Needed: the head of one bolt cutter handle, 10,000 a year. It drives a jaw tail, hinges on the other handle's head and carries the closing stop.

Datum: y = 0 is the tool's middle line, positive toward this handle; x = 0 is level with the tail bolt and runs toward the grips.
- Jaw tail: 14 mm thick, on a 9.96 mm pin at (0, 37).
- Hinge: a 10.46 mm journal at (5.9, -6.4), between two cheeks 14.4 mm apart. The cheeks have a 12 mm radius, and their centre can shift 0.6 mm any way from the journal's.
- Opening must end at 120° against those cheeks.
- Tube: bore 20.5 mm at the mouth, narrowing 1:20 over 70 mm; mouth at (97.5, 40), splayed 4.3°, staked 52 mm in.
- Closing: the other head's lug arrives at (77.5, -15). A soft sleeve, 11 mm outside, 7.2 mm bore and 25 mm long, meets it first. Its inner bead is 0.8 mm high, 5 to 8 mm from its seat. Steel must take over 2° later, at up to 9 kN.
- 1,100 N across the tube, 483 mm from its mouth; 21 kN at each pin.

Bending at the tube's mouth, 530 N·m, settles the material: forged 42CrMo4, with the arm and the spigot's root induction hardened to 48 HRC. The tapered spigot, 68 mm long with a 4 mm root radius, is turned and ground.

At the hinge the 25 mm head is milled down to a 14 mm tongue. The relief round it has a 13.3 mm radius, which clears the 12 mm cheeks at any shift of their centre. It ends in a shoulder that meets the cheeks at 120°. A side cutter mills the slot for the jaw tail and leaves a round floor.

The stop is a peg milled from a forged lug, 8 mm in diameter. The sleeve seats at y = 10 and is 25 mm long. Two degrees at 71.6 mm from the hinge is 2.5 mm, so the peg is 22.5 mm long. A groove 0.8 mm deep holds the sleeve's bead; there the peg sees 9 kN / 32 mm² = 280 N/mm².

The model, in CadQuery:

```python
"""Tongue head. CENTRE, KNEE and STOP_Y are taken from the other head: their y counts toward the other handle."""

from math import cos, radians, sin, tan
import cadquery as cq

TAIL = (0, 37)
CENTRE = (5.5, 6)
LOCK_ANGLE = 55  # direction of the lug, on the other head, that locks the hinge's eccentric bolt
ECCENTRICITY = 0.6
SETTING = LOCK_ANGLE - 10  # direction of the journal's offset from the cheeks' centre, as new; turning the eccentric bolt resets how the cutting edges meet
KNEE = (CENTRE[0] + ECCENTRICITY * cos(radians(SETTING)), CENTRE[1] + ECCENTRICITY * sin(radians(SETTING)))
JAW_T = 14
HEAD_T, WEB_T, GROOVE_T = 25, 13, 10
SLOT_W = JAW_T + 0.4
HEAD_DRAFT, HEAD_ROUND = 5, 1.5
RECESS_DRAFT, RECESS_ROUND, RIM_ROUND = 10, 3, 0.5
SEAM, SPLAY = (97.5, 40), 4.3  # where the tube starts, and its angle
TUBE_AXIS = cq.Plane(
    origin=(*SEAM, 0),
    xDir=(cos(radians(SPLAY)), sin(radians(SPLAY)), 0),
    normal=(sin(radians(SPLAY)), -cos(radians(SPLAY)), 0),
)  # x runs along the tube
COLLAR_D, COLLAR_L = 22, 8
FLARE_D, FLARE_L = 34, 72  # the round collar grows into the flat boss
BOSS_R = 12  # of the fork's cheeks
RELIEF_R = BOSS_R + ECCENTRICITY + 0.7  # their room, at any setting of the eccentric
SHOULDER_ANGLE, SHOULDER_R = 111, 3  # the tongue head's shoulder is cut back this far, and ends the opening
BACK = [(23, 18.5, 4), (24, 33, 4), (84, 37, 4), (89, 27, 4), (102, 28, 0), (100, 51.5, 0), (23, 44.5, 150),
        (-13, 46, 11), (-13, 27, 9)]  # rim, collar and tail boss, alike on both heads
BOSS_FRONT = CENTRE[0] - BOSS_R
BOSS_BACK = CENTRE[0] + BOSS_R
TONGUE_PLATE = [*BACK, (-0.5, 17.5, 9), (BOSS_FRONT, 3, 10), (-6, -17.5, 11.5), (BOSS_BACK, -17.5, 11.5), (17, 7, 20)]
RECESS = [(28, 14, 4), (84, 14, 4), (84, 25, 4), (93, 31, 3.5), (91, 45.5, 5), (19.5, 40, 6), (19.5, 24.5, 14)]
WEB = [(94, 29, 4), (89.5, 41.5, 3), (14, 36, 0), (14, 12.5, 0), (32, 26.5, 25)]
STOP_X, STOP_Y, STOP_W = 77.5, 15, 11  # where the stop lug meets the buffer
BUFFER_L = 25
PEG_Y = BUFFER_L - STOP_Y  # the buffer's seat
OVERTRAVEL = 2  # degrees that the buffer, an open sleeve, gives until the lug lands flat on the peg inside it
PEG_L = round(BUFFER_L - (STOP_X - KNEE[0]) * sin(radians(OVERTRAVEL)), 1)
PEG_D, PEG_ROOT, PEG_ROUND, PEG_BEAD_AT = 8, 0.5, 1.5, 5
STUB_Y = PEG_Y - PEG_L - 2  # the lug is forged this long, and the peg milled from it
TONGUE_WEB = [*WEB, (STOP_X - STOP_W / 2, 28, 12), (STOP_X - STOP_W / 2, STUB_Y, 2.5), (STOP_X + STOP_W / 2, STUB_Y, 2.5),
              (STOP_X + STOP_W / 2, 25.5, 9)]
TONGUE_SLOT_AT, TONGUE_SLOT_D = (-24, 51), 80  # its floor is the side cutter's arc
SEAT_D, TAPER, SPIGOT_L = 20.5, 1 / 20, 68
SPIGOT_TIGHT = 0.04  # pressed on with 40 kN, so that the scatter of both cones only shifts the seam, by up to 1 mm
SPIGOT_R = (SEAT_D + SPIGOT_TIGHT) / 2  # at the seam
SPIGOT_ROOT, ROOT_AT, SPIGOT_CHAMFER = 4, -2, 1  # the root is a radius that runs out of the collar
DIMPLE_AT, DIMPLE_D, DIMPLE_H = 52, 6, 1.2  # a ball punch stakes the tube from behind into a groove of the spigot
BEAD_W = 3
BEAD_H = 0.8
TAIL_HOLE = 10
TONGUE_HOLE = 10.5


def outline(corners, plane="XY"):
    """A closed outline from corners (x, y, radius)."""
    path = cq.Workplane(plane)
    for i, (x, y, r) in enumerate(corners):
        corner = cq.Vector(x, y, 0)
        before = (cq.Vector(*corners[i - 1][:2], 0) - corner).normalized()
        after = (cq.Vector(*corners[(i + 1) % len(corners)][:2], 0) - corner).normalized()
        half = before.getAngle(after) / 2
        start = corner + before * (r / tan(half))
        path = path.lineTo(start.x, start.y) if i else path.moveTo(start.x, start.y)
        if r:
            middle = corner + (before + after).normalized() * (r / sin(half) - r)
            end = corner + after * (r / tan(half))
            path = path.threePointArc((middle.x, middle.y), (end.x, end.y))
    return path.close()


def raised(corners, height, angle, radius):
    """A forged rise on the XY plane: drafted walls and a rounded top edge."""
    return outline(corners).extrude(height, taper=angle).faces(">Z").edges().fillet(radius)


def sunk(corners, depth, angle, radius):
    """What a die sinks down to a floor on the XY plane: drafted walls and a rounded floor edge."""
    return outline(corners).extrude(depth, taper=-angle).faces("<Z").edges().fillet(radius)


def head_forging(plate, web):
    """What both handle heads share: bosses, a rim that rounds into the collar, a groove and a sunk web."""
    flare = (
        cq.Workplane(TUBE_AXIS)
        .polyline([(-FLARE_L, FLARE_D / 2), (-COLLAR_L, COLLAR_D / 2), (COLLAR_L, COLLAR_D / 2), (COLLAR_L, FLARE_D), (-FLARE_L, FLARE_D)])
        .close()
        .revolve(360, (0, 0, 0), (1, 0, 0))
    )
    recess = sunk(RECESS, HEAD_T / 2, RECESS_DRAFT, RECESS_ROUND).translate((0, 0, GROOVE_T / 2))

    def on_rim(edge):
        middle = cq.Vertex.makeVertex(*edge.positionAt(0.5).toTuple())
        return edge.BoundingBox().zmin > GROOVE_T / 2 + RECESS_ROUND and middle.distance(recess.val()) < 1e-3

    return (
        raised(plate, HEAD_T / 2, HEAD_DRAFT, HEAD_ROUND)
        .cut(flare)
        .cut(recess)
        .edges()
        .filter(on_rim)
        .fillet(RIM_ROUND)
        .union(raised(web, WEB_T / 2, HEAD_DRAFT, HEAD_ROUND))
        .mirror("XY", union=True)
    )


def spigot_r(x):
    return SPIGOT_R - TAPER * x / 2


def machined_head(forging, slot):
    """Turns the spigot, cuts the fork and bores the tail bolt's hole."""
    root, tip, c = spigot_r(ROOT_AT), spigot_r(SPIGOT_L), SPIGOT_CHAMFER
    chips = outline(
        [(ROOT_AT, root, SPIGOT_ROOT), (COLLAR_L, spigot_r(COLLAR_L), 0), (COLLAR_L, root + 2, 0), (ROOT_AT - 2, root + 2, 0)],
        TUBE_AXIS,
    ).revolve(360, (0, 0, 0), (1, 0, 0))
    groove = (
        cq.Workplane(TUBE_AXIS)
        .moveTo(DIMPLE_AT, spigot_r(DIMPLE_AT) - DIMPLE_H + DIMPLE_D / 2)
        .circle(DIMPLE_D / 2)
        .revolve(360, (0, 0, 0), (1, 0, 0))
    )
    spigot = (
        cq.Workplane(TUBE_AXIS)
        .polyline([(0, 0), (SPIGOT_L, 0), (SPIGOT_L, tip - c), (SPIGOT_L - c, spigot_r(SPIGOT_L - c)), (0, SPIGOT_R)])
        .close()
        .revolve(360, (0, 0, 0), (1, 0, 0))
        .cut(groove)
    )
    tail_hole = cq.Workplane().moveTo(*TAIL).circle(TAIL_HOLE / 2).extrude(HEAD_T, both=True)
    return forging.cut(chips).union(spigot).cut(slot).cut(tail_hole)


slot = cq.Workplane().moveTo(*TONGUE_SLOT_AT).circle(TONGUE_SLOT_D / 2).extrude(SLOT_W / 2, both=True)

shoulder = (
    cq.Workplane(origin=(0, 0, JAW_T / 2))
    .rect(2 * RELIEF_R, 2 * RELIEF_R, centered=False)
    .extrude(HEAD_T)
    .rotate((0, 0, 0), (0, 0, 1), SHOULDER_ANGLE)
)
relief = (
    cq.Workplane(origin=(0, 0, JAW_T / 2))
    .circle(RELIEF_R)
    .extrude(HEAD_T)
    .union(shoulder)
    .edges("|Z")
    .edges(cq.selectors.NearestToPointSelector((0, RELIEF_R, JAW_T / 2 + HEAD_T / 2)))
    .fillet(SHOULDER_R)
    .mirror("XY", union=True)
    .translate((KNEE[0], -KNEE[1], 0))
)

peg_axis = cq.Plane(origin=(STOP_X, PEG_Y, 0), xDir=(1, 0, 0), normal=(0, 0, -1))  # y runs along the peg
bead = (
    cq.Workplane(peg_axis)
    .moveTo(PEG_D / 2, PEG_BEAD_AT + BEAD_W / 2)
    .rect(2 * BEAD_H, BEAD_W)
    .revolve(360, (0, 0, 0), (0, 1, 0))
)
chips = (
    outline(
        [(PEG_D / 2, 0, PEG_ROOT), (STOP_W, 0, 0), (STOP_W, BUFFER_L, 0), (0, BUFFER_L, 0), (0, PEG_L, 0), (PEG_D / 2, PEG_L, PEG_ROUND)],
        peg_axis,
    )
    .revolve(360, (0, 0, 0), (0, 1, 0))
    .union(bead)
)

tongue_hole = cq.Workplane().moveTo(KNEE[0], -KNEE[1]).circle(TONGUE_HOLE / 2).extrude(HEAD_T, both=True)

result = (
    machined_head(head_forging(TONGUE_PLATE, TONGUE_WEB), slot)
    .cut(chips)
    .cut(relief)
    .cut(tongue_hole)
)
```
